The upper deck of a shake table is a grid of welded aluminium boxes, each 101.6 mm wide. At every corner a column's swivel has to be joined to the grid from below. The deck's centre is the datum.

- Beams along y have their centres at x = 1,080, 2,160 and 2,262 mm; beams along x at y = 1,350, 2,025 and 2,699 mm. All undersides are level.
- The corner's outer faces are at x = 2,350 and y = 2,750 mm.
- The column's clevis has a base 380 mm square, centred at x = 1,800, y = 1,600 mm, with M24 bolts 300 mm apart in x and 200 mm in y. They go up into a threaded block on the same centre, 380 mm in x and 300 mm in y.
- Column load: 75 kN, push or pull.
- The deck must be light. Four corners, one deck a year.

The column stands between beams, so a plate must carry its load across to them and stiffen the corner at the same time. I use 6061-T6, which welds to the grid and keeps the deck light; this piece weighs about 99 kg.

It is cut from 19.05 mm plate, 1,321 × 1,451 mm, from the inner faces of the beams at x = 1,080 and y = 1,350 to the deck's outer faces. The clevis base ends only 9 mm from the beam at y = 1,350, so about two thirds of the load goes straight into it. The rest, 26 kN, crosses to the next beam: 184 mm from the clevis base in push, 224 mm from the threaded block in pull. On a strip 700 mm wide that is about 110 MPa and 138 MPa, without help from the beams along y. The block's edge at y = 1,750 mm is the spot to watch in testing.

Beside a weld, 6061-T6 yields at about 115 MPa, so the plate would be too weak with the block welded on all round: the pull's 138 MPa is a fifth more than that. I weld the block only along its edge at y = 1,450 mm, where the pull makes about 57 MPa; the bolts do the rest. The edge at y = 1,750 mm stays free of welds and keeps the plate's full yield, about 240 MPa. The block goes on before the plate joins the grid, because the beam at y = 1,350 mm then leaves only 49 mm for the torch.

The plate is also welded to the beam at y = 2,025 mm, with a 5 mm fillet along each side of the beam, or a pull would part the two. The beam at y = 1,350 mm gets the same fillet along its side at y = 1,401 mm, where it takes the other 49 kN of the pull. The 57 MPa counts on it: held only at its edge, y = 1,299 mm, the plate would see about 148 MPa at the block's weld. All these fillets are laid from above, before the corner's top plate closes it; at y = 1,401 mm the torch leans over the block. The CAD model below is the plate alone; a comment in it names these welds.

Four 26 mm holes clear the M24 bolts. The plate stays bare.

CAD program (FreeCAD, mm):

```python
"""Platform bottom plate. x and y are measured from the deck's centre, z from the plate's middle plane."""

import FreeCAD as App
import Part
from FreeCAD import Vector

SIDES = (-1, 1)
T19 = 19.05
T38 = 38.1
CLEAR = {3: 3.2, 4: 4.5, 6: 6.6, 10: 11, 12: 13.5, 16: 17.5, 20: 22, 24: 26, 30: 33}
HEAD_BOLTS = (300, 200)
COLUMN_X, COLUMN_Y = 1800, 1600
BEAM_W = 101.6
BAY_X, BAY_Y, PLATFORM_Y = 1080, 675, 2750
EAR_X = 2 * BAY_X + 1.5 * BEAM_W
CORNER_X, CORNER_Y = BAY_X - BEAM_W / 2, 2 * BAY_Y - BEAM_W / 2
PLATFORM_X = EAR_X + T38


def grid(pitch, centre=(0, 0)):
    """Four bolts round a centre."""
    return [(centre[0] + i * pitch[0] / 2, centre[1] + j * pitch[1] / 2) for i in SIDES for j in SIDES]


thickness = T19
holes = [(CLEAR[24], grid(HEAD_BOLTS, (COLUMN_X, COLUMN_Y)))]
# Welds: the threaded block only along its edge at y = 1450, before the plate joins the grid; the beam at y = 2025 along both its sides; the beam at y = 1350 along its side at y = 1401

part = Part.makeBox(
    PLATFORM_X - CORNER_X,
    PLATFORM_Y - CORNER_Y,
    thickness,
    Vector(CORNER_X, CORNER_Y, -thickness / 2),
)
for d, centres in holes:
    for x, y in centres:
        part = part.cut(Part.makeCylinder(d / 2, thickness + 2, Vector(x, y, -thickness / 2 - 1)))

result = part
Part.show(result)
```
